We need the piece that joins a robotic hand to its arm, 1,000 a year. Take z = 0 at its lower end.

The arm's cup takes a 38 mm spigot, 17.8 mm long, held by four radial M3 screws at z = 9.5, at 45 degrees and every 90 degrees from there. Inside the spigot sits a panel connector with a 12 mm body, a 15 mm flange and a 14 mm nut. Its nose is 9.5 mm long, points down and must not stick out.

At the top, the hand ends in a disc 45.95 mm across and 5.5 mm thick, its upper face at z = 38.5. The disc has six radial M2 threads at z = 35.8, at 30 degrees and every 60 degrees from there. A 43 mm circuit board hangs below it, down to z = 28.4, with parts under it. The covers above are 50.8 mm across, and the joint is in full view.

Worst load: 78 N sideways, 200 mm above the arm's face.

Nearly every surface here is round and must run true to the spigot, so the collar is turned from 6061-T6 from both ends, and polished because it shows.

The load gives 78.5 N x 200 mm = 15.7 N·m. A spigot wall of 1.5 mm has a section modulus of 1,510 mm³, so it sees about 10 MPa. That wall is too thin for M3 threads. A ring inside, 4.6 mm high and bored to 25 mm, gives 6.5 mm of metal for 4 mm of thread. The same ring carries a 1.5 mm floor for the connector, whose nose then ends 0.75 mm inside the spigot.

Above, the body is 50 mm across, just inside the edge of the covers. The disc centres in a 46 mm bore and stands on a ledge at z = 33, whose 45 mm opening passes the board. Six notches, 1 mm deep, give the M2 heads flat seats.

The model, in CadQuery:

```python
"""Wrist collar."""

import math
import cadquery as cq

CLEAR = {1.6: 1.8, 2: 2.2, 2.2: 2.4, 2.5: 2.7, 3: 3.2}  # free holes for screws
PITCH = {1.6: 0.35, 2: 0.4, 2.5: 0.45, 3: 0.5}
LEAD_IN = 0.3
SPIGOT_D, SPIGOT_L, SPIGOT_BORE, SPIGOT_HOLE_Z, SPIGOT_THREAD_L = 38, 17.8, 35, 9.5, 4
SPIGOT_RIB_BORE, SPIGOT_RIB_H = 25, 4.6  # a ring inside the spigot takes these threads, and carries the socket's floor
COLLAR_D, COLLAR_BORE, COLLAR_LEDGE, COLLAR_ROOM, COLLAR_TOP = 50, 46, 45, 46.6, 38.5
COLLAR_FLOOR = 1.5
COLLAR_SCREW_Z, COLLAR_NOTCH_W, COLLAR_NOTCH_R = 35.8, 4.2, 24
COLLAR_SCREWS, SPIGOT_SCREWS = range(30, 360, 60), range(45, 360, 90)
SOCKET_HOLE = 12.2
PLATE_T = 5.5


def slope(degrees):
    return math.tan(math.radians(degrees))


def radial(angle, radius, z):
    """A place on the wrist's round, its z outward."""
    x, y = math.cos(math.radians(angle)), math.sin(math.radians(angle))
    return cq.Plane(origin=(radius * x, radius * y, z), xDir=(0, 0, -1), normal=(x, y, 0))


def collar_section():
    ledge, floor, edge = COLLAR_TOP - PLATE_T, SPIGOT_L + COLLAR_FLOOR, 0.5
    outside = [(SPIGOT_D / 2 - edge, 0), (SPIGOT_D / 2, edge), (SPIGOT_D / 2, SPIGOT_L), (COLLAR_D / 2 - edge, SPIGOT_L), (COLLAR_D / 2, SPIGOT_L + edge), (COLLAR_D / 2, COLLAR_TOP)]
    rib = lambda side: [(SPIGOT_BORE / 2, SPIGOT_HOLE_Z + side * SPIGOT_RIB_H / 2), (SPIGOT_RIB_BORE / 2, SPIGOT_HOLE_Z + side * SPIGOT_RIB_H / 2),
                        (SPIGOT_RIB_BORE / 2, SPIGOT_HOLE_Z + side * COLLAR_FLOOR / 2), (SOCKET_HOLE / 2, SPIGOT_HOLE_Z + side * COLLAR_FLOOR / 2)]
    inside = [(COLLAR_BORE / 2 + LEAD_IN, COLLAR_TOP), (COLLAR_BORE / 2, COLLAR_TOP - LEAD_IN), (COLLAR_BORE / 2, ledge), (COLLAR_LEDGE / 2, ledge), (COLLAR_LEDGE / 2, ledge - edge),
              (COLLAR_ROOM / 2, ledge - 3), (COLLAR_ROOM / 2, floor), (SPIGOT_BORE / 2, floor), *rib(1)]
    well = [*rib(-1)[::-1], (SPIGOT_BORE / 2, 0)]
    return outside, inside, well


def lathed(section):
    """A round piece from its half section (radius, z)."""
    return cq.Workplane("XZ").polyline(section).close().revolve(360, (0, 0, 0), (0, 1, 0))


def tapped(thread, depth, place):
    """A blind thread, drilled three pitches deeper."""
    r, drilled = (thread - PITCH[thread]) / 2, depth + 3 * PITCH[thread]
    piece = lathed([(0, 0), (thread / 2, 0), (thread / 2, -depth), (r, -depth), (r, -drilled), (0, -drilled - r * slope(20))])
    return cq.Workplane(obj=piece.val().moved(place.location))


collar = lathed([p for stretch in collar_section() for p in stretch])
for angle in COLLAR_SCREWS:
    seat = radial(angle, COLLAR_NOTCH_R, COLLAR_SCREW_Z)
    notch = cq.Workplane(seat).center(-COLLAR_NOTCH_W / 2, 0).slot2D(2 * COLLAR_NOTCH_W, COLLAR_NOTCH_W).extrude(2)
    hole = cq.Workplane(seat).circle(CLEAR[2] / 2).extrude(-2)
    collar = collar.cut(notch).cut(hole)
for angle in SPIGOT_SCREWS:
    collar = collar.cut(tapped(3, SPIGOT_THREAD_L, radial(angle, SPIGOT_D / 2, SPIGOT_HOLE_Z)))

result = collar
```
